Design the lower body shell of a 160 kg drone, 40 a year. It keeps out rain and 0.5 kPa of air pressure; five bonded frames take the other loads. In mm from the nose tip, ground and centreline: it meets the nose cap at x 315, a canopy along a rim rising from z 516 to 572 at x 1158, then the deck at z 572 to the open stern at x 1950, with wing stubs to y ±529. There they meet the wings, whose section is NACA 2415 from x 1240 to 1794, with its chord at z 572 and a trailing edge 3.6 thick. The body is 494 wide at x 750 and reaches down to z 244.

These pass through it: a 186 turret at x 422; legs 15 × 28, leaning 27.2° inward from feet at y ±305, at x 730.5 and 1731.5; 18 mm posts at x 1184 and 1710, y ±36; M22 fittings on the right at x 990, 1050 and 1140 (the last is the petrol coupling), z 440, and below at x 620; lock-screw keys at x 1600, y ±499. Canopy latches sit at x 338 and 790. Expect -20 to 50 °C.

The frames carry the heavy loads, so this can be a plain shell, but it is large and curved both ways. At 40 a year I vacuum-form it in polycarbonate over one plug, then rout, drill and paint it. The wall is 3.3 mm, what remains of a thicker sheet after a draw of about 330 mm.

The body and the undersides of both wing stubs are one piece, so no seam runs between them. A 10 mm fillet blends them. The sides have 2.5° of draft at the rim, so the shell lifts off the plug.

Openings leave room for bonded frames that never sit quite true: 4 mm round the turret, 3 mm on each face of the legs, and 0.5 mm round the payload posts. The leg slots have 6.5 mm corner radii, as sharp corners start cracks in polycarbonate. The M22 fittings get 22.5 mm holes, and the lock-screw keys 12 mm holes from below.

Petrol cracks polycarbonate that is under stress, and the coupling at x 1140 is clamped in it; paint on the outside alone would leave the hole's edge and the inner face under the nut bare. So the paint is a fuel-proof two-pack polyurethane that suits polycarbonate. It covers the whole outside, this hole's edge, and the inside to 25 mm from the hole's centre, which reaches past the nut and stops 5 mm short of the frame's glue at x 1170. A coat of 0.1 mm leaves the M22 thread 0.3 mm of play in the hole. The paint cures fully before the coupling is clamped.

The model, in build123d:

```python
"""Fuselage hull."""

import math
from bisect import bisect
from functools import cache
from build123d import *

LEFT, RIGHT = SIDES = (-1, 1)
UPPER, LOWER = HALVES = (1, -1)
BOND, RIM = 0.15, 0.09  # glue line inside a shell, and at each of two rims that meet
DRAFT = math.tan(math.radians(2.5))  # of formed shells at their rim
PLATE = 4
PITCH = {3: 0.5, 4: 0.7, 5: 0.8, 6: 1, 8: 1.25}
WING_Z = 572  # chord plane, and parting of hull and deck
FUSELAGE = (
    ((0, 0, 428, 428, 428), (30, 62, 461, 385, 432), (110, 120, 502, 348, 452), (315, 186, 600, 286, 516), (520, 226, 696, 258, 530),
     (750, 247, 735, 244, 545), (980, 241, 697, 246, 560), (1160, 230, 660, 251, 572), (1450, 210, 646, 258, 572),
     (1700, 182, 635, 276, 572), (1850, 149, 620, 316, 572), (2000, 110, 599, 372, 572)),
    {UPPER: 2.2, LOWER: 3},  # fullness of the section
)
HULL_WALL = 3.3
NOSE_X = 315
STERN_X = 1950
SHEER_Z, SHEER_ANGLE = 516, 3.8  # the canopy's rim at the nose cap, and its rise
ALTIMETER_X = 620
SWITCH_X, SWITCH_Z, SWITCH_D = (990, 1050, 1140), 440, 22  # arming plug, stop button and fuel coupling on the right side
LEG_FRAME_X = 738
FRONT_FRAME_X = 1170
REAR_FRAME_X = 1720
BEAM = 20
BEAM_X = (FRONT_FRAME_X + PLATE + BEAM / 2, REAR_FRAME_X - BEAM / 2)
RAIL_Y = 36
SPACER_D = 18
FOOT_Y = 305
LEG_LEAN = 27.2
LEG_T = 15
LEG_WIDTH = 28
LEG_X = (LEG_FRAME_X - LEG_T / 2, REAR_FRAME_X + PLATE + LEG_T / 2)
CAMERA_X = 422
TURRET_D = 186
LEAD_X, LEAD_SWEEP, TRAIL_X, TRAIL_SWEEP = 1222, 0.034, 1830, -0.068
WING_FOIL = (0.15, 0.02)  # thickness and camber: NACA 2415
EDGE, BEVEL = 1.8, math.tan(math.radians(30))  # half of a trailing edge, and its slope to the seam
ROOT_Y = 529
ROOT_BLEND = 10
FAIRING = ((70, 40, 84, 0.11), (150, 40, 62, 0.08), (200, 35, 36, 0.055), (240, 20, 19, 0.035), (290, 8, 7, 0.018), (360, 1, 2, 0.004), (430, 0, 0, 0), (600, 0, 0, 0))  # y, forward, aft, swell
CANOPY_LATCH_X = (338, 790)
CANOPY_LATCH, LATCH_SCREWS = 40, 8
REAR_SPAR_X = 1600
DOWEL = (20, 120, 6)
LOCK = DOWEL[1] / 4  # a lock screw enters each dowel so far from the joint
UP = (0, 0, 1)
DOWN = (0, 0, -1)


def blend(rows, x):
    """The rows' values at x, on smooth curves that never overshoot them."""
    k = min(max(bisect([row[0] for row in rows], x) - 1, 0), len(rows) - 2)

    def rate(i, column):
        i = min(max(i, 0), len(rows) - 2)
        return (rows[i + 1][column] - rows[i][column]) / (rows[i + 1][0] - rows[i][0])

    def slope(i, column):
        p, q = rate(i - 1, column), rate(i, column)
        return 2 * p * q / (p + q) if p * q > 0 else 0

    h = rows[k + 1][0] - rows[k][0]
    t = (x - rows[k][0]) / h
    return [(1 + 2 * t) * (1 - t) ** 2 * rows[k][c] + t * t * (3 - 2 * t) * rows[k + 1][c] + h * t * (1 - t) * ((1 - t) * slope(k, c) - t * slope(k + 1, c))
            for c in range(1, len(rows[0]))]


def fair(rows, x):
    """The rows' values at x, on the curves that a batten takes through them."""
    h = [b[0] - a[0] for a, b in zip(rows, rows[1:])]
    k = min(max(bisect([row[0] for row in rows], x) - 1, 0), len(rows) - 2)
    t, values = (x - rows[k][0]) / h[k], []
    for column in list(zip(*rows))[1:]:
        rate, bend = [(b - a) / step for a, b, step in zip(column, column[1:], h)], [0] * len(rows)
        for _ in range(16):
            for i in range(1, len(h)):
                bend[i] = (6 * (rate[i] - rate[i - 1]) - h[i - 1] * bend[i - 1] - h[i] * bend[i + 1]) / (2 * (h[i - 1] + h[i]))
        values.append(column[k] + t * h[k] * rate[k] - h[k] ** 2 * t * (1 - t) * ((2 - t) * bend[k] + (1 + t) * bend[k + 1]) / 6)
    return values


def solve(function, low, high):
    """Where the function passes through zero."""
    rising = function(high) > function(low)
    for _ in range(36):
        middle = (low + high) / 2
        low, high = (low, middle) if (function(middle) > 0) == rising else (middle, high)
    return middle


def steps(start, end, count):
    return [start + (end - start) * k / count for k in range(count + 1)]


def inset(surface, station, u, wall, turn):
    """The point of the station's section that lies a wall's thickness under the surface; turn says which way is in."""
    point, e = surface(station, u), 1e-4
    along = surface(station, u + e) - surface(station, u - e)
    inward = turn * 1j * along / abs(along)
    slope = ((surface(station + e, u) - point) / inward).real / e
    return point + inward * wall * math.hypot(1, slope)


def curve(points):
    return Edge.make_spline([Vector(p.real, p.imag) for p in points], parameters=list(range(len(points))))


def lines(*points):
    return [Edge.make_line((a.real, a.imag), (b.real, b.imag)) for a, b in zip(points, points[1:])]


def at_x(x):
    """The plane across the aircraft: its x is the span, its y the height."""
    return Plane.YZ.offset(x)


def at_y(y):
    """The plane of a rib: its x runs aft, its y up."""
    return Plane.XZ.offset(-y)


def rod(start, end, d):
    way = Vector(end) - Vector(start)
    return Solid.make_cylinder(d / 2, way.length, Plane(start, z_dir=way))


def tangent(surface, a, b, out):
    """The plane that touches surface(a, b); its x runs along a."""
    origin = surface(a, b)
    along = surface(a + 0.5, b) - surface(a - 0.5, b)
    normal = along.cross(surface(a, b + 0.5) - surface(a, b - 0.5))
    return Plane(origin, x_dir=along, z_dir=normal * math.copysign(1, normal.dot(Vector(out))))


def hole(at, along, d, depth, thread=0):
    """A drilled hole; with a thread of that length, d is its major diameter."""
    return {"at": Vector(at), "along": Vector(along).normalized(), "d": d, "depth": depth, "thread": thread}


def drills(holes):
    """What the holes take away."""
    cuts = []
    for h in holes:
        start, tapped = h["at"] - h["along"] * 0.5, h["thread"]
        cuts.append(rod(start, h["at"] + h["along"] * (tapped or h["depth"]), h["d"]))
        if 0 < tapped < h["depth"]:
            cuts.append(rod(h["at"] + h["along"] * tapped, h["at"] + h["along"] * h["depth"], h["d"] - PITCH[h["d"]]))
    return cuts


@cache
def girth(shape_rows, x):
    """Half width, top, bottom and widest line at x; the root of x makes the nose round."""
    nose = shape_rows[0][0]
    through = fair if shape_rows == FUSELAGE[0] else blend
    return through([(math.sqrt(row[0] - nose), *row[1:]) for row in shape_rows], math.sqrt(x - nose))


def body_surface(shape, half):
    """One half of a body by x and angle; past the widest line it runs on with the draft."""
    rows, full = shape[0], shape[1][half]

    def surface(x, angle):
        wide, top, bottom, mid = girth(rows, x)
        high, c, s = (top if half == UPPER else bottom) - mid, math.cos(angle), math.sin(angle)
        power = full + (2 - full) * math.exp((rows[0][0] - x) / 25)
        reach = (abs(c) ** power + max(s, 0) ** power) ** (-1 / power)
        return complex(c * reach * (wide - DRAFT * abs(high) * s * reach), mid + high * s * reach)

    return surface


def arch(shape, half, x, wall, past=0):
    """Points of one half of the section at x, and so many more past the widest line."""
    points = [inset(body_surface(shape, half), x, k * math.pi / 20, wall, half) for k in range(-past, 21 + past)]
    if not past:
        mid = girth(shape[0], x)[3]
        points[0], points[-1] = complex(points[0].real, mid), complex(points[-1].real, mid)
    return points


def stations(shape, start, end, step):
    """Places of the sections: close together in a round nose, then even."""
    nose, places = shape[0][0][0], [start]
    while places[-1] < end:
        places.append(places[-1] + min(step, 2.2 * math.sqrt(places[-1] - nose)))
    return [start + (x - start) * (end - start) / (places[-1] - start) for x in places]


def half_body(shape, half, start, end, wall=0, foot=None, step=45):
    """One half of a body, a wall under its skin; with a foot it runs on with draft to that height, past the rim."""
    sections = []
    for x in stations(shape, start, end, step):
        points = arch(shape, half, x, wall, past=1)
        a, b = points[-1], points[0]
        corners = [] if foot is None else [complex(p.real + k * 2 * DRAFT * abs(foot - p.imag), foot) for p, k in ((a, -1), (b, 1))]
        sections.append(at_x(x) * Wire([curve(points), *lines(a, *corners, b)]))
    return Solid.make_loft(sections)


def on_body(shape, half, x, y):
    surface = body_surface(shape, half)
    return Vector(x, y, surface(x, solve(lambda a: surface(x, a).real - y, 0, math.pi)).imag)


def on_flank(side, half):
    """The fuselage's side by height and x."""
    surface = body_surface(FUSELAGE, half)
    return lambda z, x: Vector(x, side * surface(x, solve(lambda a: surface(x, a).imag - z, -0.3, math.pi / 2)).real, z)


def sheer(x):
    return SHEER_Z + (x - NOSE_X) * math.tan(math.radians(SHEER_ANGLE))


def naca(foil, half, u):
    """Height of a four-digit section of chord 1."""
    s = u * u
    camber = s * (0.8 - s) / 0.16 if s < 0.4 else (0.2 + 0.8 * s - s * s) / 0.36
    return foil[1] * camber + half * 5 * foil[0] * (0.2969 * u - 0.126 * s - 0.3516 * s ** 2 + 0.2843 * s ** 3 - 0.1036 * s ** 4)


def foil_surface(foil, half, plan):
    """plan(y) gives leading edge, trailing edge, the chord that sets the heights, and the rise."""
    def surface(y, u):
        lead, trail, chord, rise = plan(y)
        return complex(lead + (trail - lead) * u * u, rise + chord * naca(foil, half, u) + half * EDGE * u * u)

    return surface


def wing_plan(y):
    lead, trail = LEAD_X + LEAD_SWEEP * y, TRAIL_X + TRAIL_SWEEP * y
    forward, aft, swell = blend(FAIRING, y) if y < ROOT_Y else (0, 0, 0)
    return lead - forward, trail + aft, (trail - lead) * (1 + swell), 0


WING = (WING_FOIL, wing_plan)


def half_foil(panel, half, places, depth=0, foot=6):
    """One half of a panel, a depth under its skin, with a bevelled trailing edge and a drafted foot past the chord plane."""
    surface, sections = foil_surface(panel[0], half, panel[1]), []
    for y in places:
        trail = panel[1](y)[1]
        edge = trail - depth * math.hypot(1 / BEVEL, 1, panel[1](y + 1)[1] - trail)
        last = solve(lambda u: (inset(surface, y, u, depth, -half) - edge).real + half * inset(surface, y, u, depth, -half).imag / BEVEL, 0.8, 1.02)
        points = [inset(surface, y, u, depth, -half) for u in steps(0, last, 18)]
        below = [complex(edge + foot / BEVEL, -half * foot), complex(points[0].real - 2 * DRAFT * foot, -half * foot)]
        sections.append(at_y(y) * Wire([curve(points), *lines(points[-1], *below, points[0])]))
    return Solid.make_loft(sections, ruled=len(sections) == 2)


def fuselage_half(half, start, end, depth=0, foot=None):
    """One half of the fuselage with both wing roots blended into it, a depth under the skin."""
    root = Pos(0, 0, WING_Z) * half_foil(WING, half, steps(FAIRING[0][0], ROOT_Y + 41, 25), depth, 14 if depth else 6)
    with BuildPart() as body:
        add(half_body(FUSELAGE, half, start, end, depth, foot))
        add([root, root.mirror(Plane.XZ)])
        fillet(body.edges().filter_by(lambda edge: edge.length > 500 and 50 < abs((edge @ 0.5).Y) < 260 and half * ((edge @ 0.5).Z - WING_Z) > 10), ROOT_BLEND + depth)
    return body.part


def spot(place, *point):
    return (place * Pos(*point)).position


def way_in(place, *direction):
    return spot(place, *direction) - place.position


def on_leg(side, along, across=0):
    """y and z of a point of a leg."""
    point = FOOT_Y + complex(across, along) * complex(math.cos(math.radians(LEG_LEAN)), math.sin(math.radians(LEG_LEAN)))
    return side * point.real, point.imag


def leg_slot(x, side):
    """Middle and size of the slot where a leg leaves the hull."""
    def crossing(across):
        along = solve(lambda s: on_body(FUSELAGE, LOWER, x, on_leg(1, s, across)[0]).Z - on_leg(1, s, across)[1], 280, 440)
        return on_leg(1, along, across)[0]

    inner, outer = round(crossing(-LEG_WIDTH / 2) - 4), round(crossing(LEG_WIDTH / 2) + 4)
    return (x, side * (inner + outer) / 2), (LEG_T + 6, outer - inner)


def latch_screws(size):
    """How far the screws of a latch and of its keeper lie from the seam."""
    return -0.75 * size, 0.25 * size + 4


def canopy_latch(side, x):
    """Places of a latch and its keeper across the canopy's rim, each at its screws; the keeper lies on the canopy's own slope, and the latch stands where its bail meets the hook."""
    down, up = latch_screws(CANOPY_LATCH)
    keeper = tangent(on_flank(side, UPPER), sheer(x) + up, x, (0, side, 0)).location * Pos(0, 0, 0.1)
    latch = tangent(on_flank(side, LOWER), sheer(x) + down, x, (0, side, 0)).location * Pos(0, 0, 0.1)
    hook = (latch.inverse() * keeper * Pos(-up + 0.1 * CANOPY_LATCH, 0, 0.1 * CANOPY_LATCH)).position
    return [latch * Pos(hook.X + down - 0.1 * CANOPY_LATCH + 0.45, hook.Y, 0), keeper]


CANOPY_LATCHES = [canopy_latch(side, x) for side in SIDES for x in CANOPY_LATCH_X]


def latch_holes(seats):
    return [hole(spot(seat, 0, k * LATCH_SCREWS / 2, 0.5), way_in(seat, *DOWN), 3.2, 6) for seat in seats for k in SIDES]


ALTIMETER_PLACE = tangent(lambda x, y: on_body(FUSELAGE, LOWER, x, y), ALTIMETER_X, 0, DOWN).location * Pos(0, 0, 0.15)
SWITCH_PLACES = [tangent(on_flank(RIGHT, LOWER), SWITCH_Z, x, (0, 1, 0)).location * Pos(0, 0, 0.15) for x in SWITCH_X]


def lock_hole(y, z=0):
    """For the key of a dowel's lock screw."""
    return hole((REAR_SPAR_X, y, z - 26), UP, 12, 20)


def hull_holes():
    return [
        *latch_holes(latch for latch, _ in CANOPY_LATCHES),
        *(lock_hole(side * (ROOT_Y - LOCK), WING_Z) for side in SIDES),
        *(hole(on_body(FUSELAGE, LOWER, x, side * RAIL_Y) - Vector(0, 0, 3), UP, SPACER_D + 1, 12) for x in BEAM_X for side in SIDES),
        *(hole(spot(place, 0, 0, 1), way_in(place, *DOWN), SWITCH_D + 0.5, 8) for place in (*SWITCH_PLACES, ALTIMETER_PLACE)),  # the fuel coupling's is painted fuel-proof, on its edge and round it inside
    ]


def hull_openings():
    """For turret and legs, seen from above."""
    with BuildSketch() as openings:
        with Locations((CAMERA_X, 0)):
            Circle(TURRET_D / 2 + 4)
        for middle, size in (leg_slot(x, side) for x in LEG_X for side in SIDES):
            with Locations(middle):
                RectangleRounded(*size, 6.5)
    return openings.sketch


with BuildPart() as hull:
    add(fuselage_half(LOWER, NOSE_X - 20, STERN_X + 20))
    with BuildSketch(Plane.XZ):  # the rim rises from the nose cap to the wing
        kink = solve(lambda x: sheer(x) - WING_Z, NOSE_X, STERN_X)
        Polygon((NOSE_X + BOND, 0), (STERN_X, 0), (STERN_X, WING_Z - RIM), (kink, WING_Z - RIM), (NOSE_X + BOND, SHEER_Z - RIM), align=None)
    extrude(amount=ROOT_Y - BOND, both=True, mode=Mode.INTERSECT)
    add(fuselage_half(LOWER, NOSE_X - 20, STERN_X + 20, HULL_WALL), mode=Mode.SUBTRACT)
    extrude(hull_openings(), amount=450, mode=Mode.SUBTRACT)
    add(drills(hull_holes()), mode=Mode.SUBTRACT)

result = hull.part
```
